A driverless vehicle's tail needs a closed end and a floor under its hood's overhang; measure u outward from the wall's outer face, y from the centre line to the left as seen from outside, and z from the floor. The wall stands on a base at z = 48 between side walls that lap its face beyond y = ±195 with M5 screws at y = ±209, z = 192, while the rim of the 4 mm thick hood is 528 mm wide, narrows from u = 6 at 40 degrees a side to y = ±168 at u = 121 and reaches u = 164 in an arc, its corners rounded to 80 mm, and under the overhang at z = 212 hang a 0.8 kg scanner (M5 at 50 x 60 mm round u = 46, y = 0, plug in the middle), a 108 x 44 mm insulating plate with two live M8 studs 40 mm apart (centre u = 54, y = -120, M4 screws 92 mm apart) and an 18 mm threaded socket at u = 84, y = 70. An isolator's 44 x 18 mm insulating plinth, which carries its two live studs, passes the wall at y = -165, z = 97, with M4 screws at (-184, 73) and (-146, 111), a data link needs M4 at y = 123 and 157, z = 175, and its lead passes between them; the hall is dry and 60 are made a year.

Wall and overhang floor are one 4 mm sheet of S235 with a single right-angle bend, so there is no seam to weld between them. The wall is 430 mm wide and laps the side walls by 20 mm. The shelf follows the hood's plan 9 mm inside its outer rim, which leaves the hood free to come off. For this it is cut wider than the wall from u = 8 on, at most 248 mm from the centre line: at the wall's width it would reach that line only beyond u = 50, and leave an opening up to 40 mm wide at each corner. The first 8 mm keep the wall's width, so that the step lies 4 mm clear of the bend; the notch that this leaves at each corner stays open. The side walls end 4 mm below the shelf.

The two live studs pass a 30 x 70 mm cut-out. Its edges stay 11 mm from each stud and 7.5 mm from the corners of the stud's nut, and the cable lug on that nut lies 2.8 mm above the sheet, which is enough at 48 V. Enough shelf remains round the cut-out to carry the insulating plate. The isolator's slot is 44.6 x 18.6 mm, 0.3 mm free all round, so the plinth and not the steel surrounds the studs.

M4 threads are tapped straight into the sheet, because they hold only small devices. The scanner gets 5.5 mm clearance holes and a 20 mm hole for its plug. Threads and holes near the bend are drilled in a jig.

The model, in FreeCAD:

```python
"""Tail wall. Its outer face is at x = -606, and u runs from there toward -x; y and z are the brief's."""

import math
import FreeCAD as App
import Part
from FreeCAD import Vector

BASE_TOP = 48
WALL_T = 4
CORNER_X = 610
CORNER_SCREW = (209, 192)
END_WALL_X, END_WALL_Y = CORNER_X - WALL_T, 215
SHELF_Z, SHELF_INSET, SHELF_HOLE = 212, 9, 20
SHELF_STEP = 8  # from this u on the shelf is wider than the wall; the bend ends at u = 4
LINK_AT = (140, 175)
LINK_PITCH = 34
HOOD_HALF = 264
HOOD_TIP = 770
HOOD_TOP = 326
SHOULDER_X, FACET, FACET_L, CORNER_R = 612, 40, 150, 80
SCANNER_X = -652
SCANNER_PITCH = (50, 60)
ISOLATOR_AT = (-165, 92)
ISOLATOR_SCREWS = ((-19, -19), (19, 19))
ISOLATOR_PITCH = 26
ISOLATOR_RISE = 5
PLINTH = (ISOLATOR_PITCH + 18, 18, 14)
PLINTH_PLAY = 0.3
RESCUE_AT = (-690, 70)
RESCUE_THREAD = (18, 1)
CONTACT_AT = (-660, -120)
INSULATOR_PITCH = 92
CONTACT_CUT = (30, 70)
UP = Vector(0, 0, 1)
ASTERN = Vector(1, 0, 0)
RIGHT = Vector(0, 1, 0)
CLEARANCE = {3: 3.4, 4: 4.5, 5: 5.5, 6: 6.6, 8: 9}


def polar(radius, degrees):
    return radius * math.cos(math.radians(degrees)), radius * math.sin(math.radians(degrees))


def grid(pitch, centre=(0, 0)):
    return [(centre[0] + i * pitch[0] / 2, centre[1] + j * pitch[1] / 2) for i in (-1, 1) for j in (-1, 1)]


END_FACE = App.Placement(Vector(-END_WALL_X, 0, 0), App.Rotation(RIGHT, UP, ASTERN))  # x is the wall's y, y is up, z points inward
CORNER_SCREWS = [(s * CORNER_SCREW[0], CORNER_SCREW[1]) for s in (-1, 1)]
LINK_SCREWS = [(LINK_AT[0] + s * LINK_PITCH / 2, LINK_AT[1]) for s in (-1, 1)]
INSULATOR_SCREWS = [(CONTACT_AT[0], CONTACT_AT[1] + s * INSULATOR_PITCH / 2) for s in (-1, 1)]
TAIL_TAPS = {4: LINK_SCREWS + [(ISOLATOR_AT[0] + y, ISOLATOR_AT[1] + z) for y, z in ISOLATOR_SCREWS]}


def outline(*pieces):
    """Face bounded by corners (one point) and arcs (three points), joined by straight lines."""
    edges = []
    for piece, following in zip(pieces, pieces[1:] + pieces[:1]):
        if len(piece) == 3:
            edges.append(Part.Arc(*piece).toShape())
        if piece[-1].distanceToPoint(following[0]) > 1e-6:
            edges.append(Part.LineSegment(piece[-1], following[0]).toShape())
    return Part.Face(Part.Wire(edges))


def bent_sheet():
    """The wall and the shelf, bent from one sheet."""
    x, z = -END_WALL_X - WALL_T, SHELF_Z - WALL_T  # centre of the bend

    def at(dx, dz):
        return Vector(x + dx, -END_WALL_Y, z + dz)

    near, far = WALL_T, 2 * WALL_T
    section = outline(
        [at(-HOOD_TIP - x, near)],
        [at(0, near), at(*polar(near, 45)), at(near, 0)],
        [at(near, BASE_TOP - z)],
        [at(far, BASE_TOP - z)],
        [at(far, 0), at(*polar(far, 45)), at(0, far)],
        [at(-HOOD_TIP - x, far)],
    )
    return section.extrude(RIGHT * (2 * END_WALL_Y))


def discs(table, height):
    """Cylinders, from a table of diameter: places."""
    return [Part.makeCylinder(d / 2, height, Vector(x, y, 0)) for d, places in table.items() for x, y in places]


def hood_plan(inset=0):
    """Tail end of the hood's plan, from where its sides run straight."""
    run, rise = polar(FACET_L, FACET)
    x, y = SHOULDER_X + run, HOOD_HALF - rise
    sagitta = HOOD_TIP - x
    tip_r = (y ** 2 + sagitta ** 2) / (2 * sagitta)
    tip_centre = Vector(tip_r - HOOD_TIP, 0, 0)

    # the facet's direction and outward normal, then the centres of the two rounded corners
    c, s = polar(1, FACET)
    along, out = Vector(-c, -s, 0), Vector(-s, c, 0)
    shoulder = Vector(-SHOULDER_X, HOOD_HALF, 0)
    first = shoulder + Vector(CORNER_R * math.tan(math.radians(FACET / 2)), -CORNER_R, 0)
    depth = (shoulder - tip_centre).dot(out) - CORNER_R
    second = tip_centre + out * depth + along * math.sqrt((tip_r - CORNER_R) ** 2 - depth ** 2)
    to_tip = (second - tip_centre) * (1 / (tip_r - CORNER_R))

    def corner(centre, a, b):
        middle = a + b
        return [centre + v * ((CORNER_R - inset) / v.Length) for v in (a, middle, b)]

    right = [corner(first, RIGHT, out), corner(second, out, to_tip)]
    left = [[Vector(p.x, -p.y, 0) for p in reversed(arc)] for arc in reversed(right)]
    tip = [right[-1][-1], Vector(inset - HOOD_TIP, 0, 0), left[0][0]]
    return outline(*right, tip, *left)


def rounded_box(length, width, height, radius, centre):
    box = Part.makeBox(length, width, height, Vector(centre[0] - length / 2, centre[1] - width / 2, 0))
    return box.makeFillet(radius, [e for e in box.Edges if e.BoundBox.ZLength > height / 2])


def slot_overall(length, width, height, centre):
    x, y = centre
    a, r = (length - width) / 2, width / 2
    face = outline(
        [Vector(x + a, y - r, 0), Vector(x + a + r, y, 0), Vector(x + a, y + r, 0)],
        [Vector(x - a, y + r, 0), Vector(x - a - r, y, 0), Vector(x - a, y - r, 0)],
    )
    return face.extrude(UP * height)


def end_wall(holes, shelf_holes, cut_out=None, slot=None):
    """The wall, and the shelf that closes the hood's overhang from below."""
    # out to the hood's plan, which trims it below
    shelf_plate = Part.makeBox(HOOD_TIP - END_WALL_X - SHELF_STEP, 2 * HOOD_HALF, WALL_T, Vector(-HOOD_TIP, -HOOD_HALF, SHELF_Z))
    wall = bent_sheet().fuse(shelf_plate).removeSplitter()
    wall = wall.common(hood_plan(SHELF_INSET).extrude(UP * HOOD_TOP))

    cutters = discs(shelf_holes, HOOD_TOP)
    if cut_out:
        cutters.append(rounded_box(*cut_out, HOOD_TOP, 6, CONTACT_AT))

    wall_cutters = discs(holes, WALL_T) + discs({CLEARANCE[5]: CORNER_SCREWS, 8: [LINK_AT]}, WALL_T)
    if slot:
        wall_cutters.append(slot_overall(*slot, WALL_T, (ISOLATOR_AT[0], ISOLATOR_AT[1] + ISOLATOR_RISE)))
    cutters += [cutter.transformed(END_FACE.toMatrix()) for cutter in wall_cutters]
    return wall.cut(cutters).removeSplitter()


shelf = {SHELF_HOLE: [(SCANNER_X, 0)], CLEARANCE[5]: grid(SCANNER_PITCH, (SCANNER_X, 0)), 4: INSULATOR_SCREWS, RESCUE_THREAD[0] + 0.4: [RESCUE_AT]}

result = end_wall(TAIL_TAPS, shelf, CONTACT_CUT, [size + 2 * PLINTH_PLAY for size in PLINTH[:2]])
Part.show(result)
```
